We need the turning outer part of a drone motor: it holds the magnets, closes their flux from pole to pole and carries the propeller. Heights start at the propeller face.

- Shaft: 2.015 mm across, on the axis, with a shoulder that must stop at 2.8.
- Fourteen magnets, evenly spaced: 2.9 mm wide, outer radius 8.43, from 2.9 to 6.3.
- Two M1.6 blade screws, 10 mm apart, entering up to 1.3. Nothing may stand out of the face on the propeller's side.
- Two 1.2 mm fixture holes, 14.5 mm apart on the same line.
- Fixed coils start at 2.26, between radii 4.2 and 6.9. They shed up to 4.9 W when hot and need the propeller's air through this part.

Stay within 21 mm across and 7.5 mm high. Speed is up to 23,100 rpm, thrust 1.5 N, torque 17.4 mN·m, and a side knock 20 N. Outdoor use, dry; 500,000 a year at a low piece price.

Carrying flux calls for steel, and the price for one piece from sheet: DC01, 0.8 mm, drawn in a transfer tool and nickel plated against rust.

The draws gather a collar for the shaft, 3.2 mm across and 2.8 mm high, reamed to 2.0 mm for a press fit. Its end is the stop for the shaft's shoulder.

The wall is ironed to 0.65 mm behind the magnets. This leaves a 0.15 mm ledge at height 2.9 on which they stand, and fourteen ribs that space them with 0.06 mm of play. A lead-in at the rim guides them in.

Four windows reach out to radius 7.6 and pass the air. Between them, the spokes under the blade screws are 4.8 mm wide and the other two 2.2 mm. Small extruded collars make the screw holes 1.2 mm deep, for about 0.95 mm of thread. The cup measures 18.2 by 6.4 mm.

CAD program (build123d, mm):

```python
"""Rotor cup."""

from build123d import *

CUP_D, CUP_H = 18.2, 6.4
CUP_WALL = 0.65  # ironed to this behind the magnets, where it carries their flux from pole to pole
CUP_T = 0.8  # the sheet, which the floor and the wall up to the magnets' ledge keep
CUP_EDGE_R, CUP_CORNER_R = 0.9, 0.2
RIM_CHAMFER, RIM_LEAD_IN = 0.1, 0.25  # outside; inside, where it leads the magnets in
RIB_H, RIB_LEAD_IN, POCKET_PLAY = 1, 0.25, 0.06  # the ironing punch leaves a rib on the ledge between each two magnets
COLLAR_BORE, COLLAR_D, COLLAR_H = 2, 3.2, 2.8  # drawn collar that grips the shaft
COLLAR_MOUTH_R, COLLAR_ROOT_R, COLLAR_CHAMFER = 0.3, 0.4, 0.1
WINDOW_OUT_R, WINDOW_CORNER_R, WINDOW_ROLL = 7.6, 0.9, 0.2  # four cooling windows
WIDE_SPOKE, NARROW_SPOKE = 4.8, 2.2
SCREW_D = 1.6
PROP_HOLE_SPAN, PROP_SINK_D = 10, 2.1  # each hole takes the shoulder screw of one folding blade, which seats on the face
PROP_COLLAR_D, PROP_COLLAR_H, PROP_ROOT_R = 2.2, 1.2, 0.1  # extruded collars for the threads, as high as the metal of hole and mouth gives
PIN_HOLE_D, PIN_HOLE_SPAN, PIN_HOLE_ROLL = 1.2, 14.5, 0.1  # hold the cup while the propeller is screwed on
PROP_HOLES = [(side * PROP_HOLE_SPAN / 2, 0) for side in (1, -1)]
PIN_HOLES = [(side * PIN_HOLE_SPAN / 2, 0) for side in (1, -1)]
SHEET_T, SHEETS = 0.2, 15  # the coils' fixed iron core, a stack of sheets; the magnets are centred on its height
STACK_H = SHEETS * SHEET_T
STACK_Z = 3.1
STACK_MID = STACK_Z + STACK_H / 2
POLES = 14
MAGNET_W = 2.9
MAGNET_L = 3.4
LEDGE_Z = STACK_MID - MAGNET_L / 2  # the magnets stand on it


def drawn_shell(height, bore_d):
    """The cup as the press forms it: floor, ironed wall with the magnets' ledge and ribs, and the collars for shaft and propeller screws."""
    r, bore = CUP_D / 2, bore_d / 2
    with BuildPart() as rib:
        with BuildSketch(Plane.XY.offset(LEDGE_Z)):
            Circle(r - CUP_WALL / 2)
            Circle(r - CUP_T, mode=Mode.SUBTRACT)
            with PolarLocations(0, POLES):
                Rectangle(r, MAGNET_W + POCKET_PLAY, align=(Align.MIN, Align.CENTER), mode=Mode.SUBTRACT)
        extrude(amount=RIB_H)
        chamfer(rib.edges().filter_by(GeomType.LINE).group_by(Axis.Z)[-1], RIB_LEAD_IN)
    with BuildPart() as shell:
        with BuildSketch(Plane.XZ) as wall:
            Polygon((bore, 0), (r, 0), (r, height), (r - CUP_WALL, height), (r - CUP_WALL, LEDGE_Z), (r - CUP_T, LEDGE_Z), (r - CUP_T, CUP_T),
                    (COLLAR_D / 2, CUP_T), (COLLAR_D / 2, COLLAR_H), (bore, COLLAR_H), align=None)
            for corner, radius in (((r, 0), CUP_EDGE_R), ((r - CUP_T, CUP_T), CUP_CORNER_R), ((bore, 0), COLLAR_MOUTH_R), ((COLLAR_D / 2, CUP_T), COLLAR_ROOT_R)):
                fillet(wall.vertices().sort_by_distance(corner)[0], radius)
        revolve(axis=Axis.Z)
        add(rib.part)
        with Locations(*PROP_HOLES):
            Cylinder(PROP_COLLAR_D / 2, PROP_COLLAR_H, align=(Align.CENTER, Align.CENTER, Align.MIN))
        fillet(shell.edges(Select.LAST).filter_by(GeomType.CIRCLE).group_by(Axis.Z)[0], PROP_ROOT_R)
    return shell.part


def cup_windows():
    with BuildSketch() as windows:
        Circle(WINDOW_OUT_R)
        Rectangle(CUP_D, WIDE_SPOKE, mode=Mode.SUBTRACT)
        Rectangle(NARROW_SPOKE, CUP_D, mode=Mode.SUBTRACT)
        fillet(windows.vertices(), WINDOW_CORNER_R)
    return windows.sketch


with BuildPart() as cup:
    add(drawn_shell(CUP_H, COLLAR_BORE))
    chamfer(cup.edges().group_by(Axis.Z)[-1].sort_by(SortBy.RADIUS)[0], RIM_LEAD_IN)
    chamfer(cup.edges().group_by(Axis.Z)[-1].sort_by(SortBy.RADIUS)[-1], RIM_CHAMFER)
    chamfer(cup.edges().filter_by(GeomType.CIRCLE).sort_by_distance((0, 0, COLLAR_H))[0], COLLAR_CHAMFER)
    extrude(cup_windows(), amount=CUP_T, mode=Mode.SUBTRACT)
    fillet(cup.edges(Select.LAST).group_by(Axis.Z)[0], WINDOW_ROLL)
    with Locations(-Plane.XY), Locations(*PROP_HOLES):
        CounterSinkHole(SCREW_D / 2, PROP_SINK_D / 2, counter_sink_angle=90)
    with Locations(*PIN_HOLES):
        Hole(PIN_HOLE_D / 2)
    fillet(cup.edges(Select.LAST).group_by(Axis.Z)[0], PIN_HOLE_ROLL)

result = cup.part
```
